At each end of a servo motor's laminated rotor core, a plain part must back up the thin sheets and give the balancer somewhere to add weight. It goes on a 50 mm shaft seat and has to stay put at 1,500 rpm. Taking the core's end face as zero, at the tighter end a fixed plate stands 4.5 mm away, and four fixed screw heads reach to within 2.3 mm of the core, outside a 44.7 mm radius. At that end the part seats against a 54 mm shaft shoulder, which starts 3 mm from the core and has a 0.5 mm corner radius. The core itself is 94 mm across, with magnets on its rim. Two go into each motor, which makes 40,000 a year.

The ring is blanked from 3 mm DC01 sheet, which leaves 1.5 mm to the fixed plate. At that thickness it overlaps the screw heads lengthwise, so it must pass inside them: 84 mm outside diameter leaves 2.7 mm all round. It still covers most of the core's end face and stays away from the magnets.

A press-cut bore isn't good enough for a press fit, so the bore is finished on a lathe to 49.94 mm. The 0.06 mm of interference holds the ring without screws, and a 0.5 mm chamfer on one side starts it on the shaft and clears the corner radius at the shoulder.

Ten 8 mm holes on a 34 mm radius take bonded-in steel discs, 7.8 mm across to leave room for the adhesive. The discs are 3 mm thick like the ring, so they keep its distance from the fixed plate. Weight can so be added every 36° without drilling steel out near the magnets. Balance grade G2.5 lets this 6.4 kg rotor be out by about 50 g·mm at each end. A disc weighs 1.13 g and adds 38 g·mm, which is a fine enough step, and five neighbours together add 124 g·mm. Putty in 5 mm holes would be too little: at 2 g/cm³ a full hole of 59 mm³ adds 0.12 g, or 4 g·mm, and five neighbouring holes together 13 g·mm.

CAD program (CadQuery, mm):

```python
"""Balance ring."""

import cadquery as cq

LEAD_IN = 0.5  # chamfer on the bore
POLES = 10
CORE_SEAT = 50
CORE_PRESS = 0.06
RING_D, RING_T, RING_HOLE, RING_HOLE_R = 84, 3, 8, 34

result = (
    cq.Workplane("XY")
    .circle(RING_D / 2)
    .circle((CORE_SEAT - CORE_PRESS) / 2)
    .extrude(RING_T)
    .faces(">Z")
    .edges("%CIRCLE")
    .edges(cq.selectors.RadiusNthSelector(0))
    .chamfer(LEAD_IN)
    # these take the balancing discs, 7.8 x 3, bonded in
    .copyWorkplane(cq.Workplane("XY", origin=(0, 0, RING_T)))
    .polarArray(RING_HOLE_R, 0, 360, POLES)
    .hole(RING_HOLE)
)
```
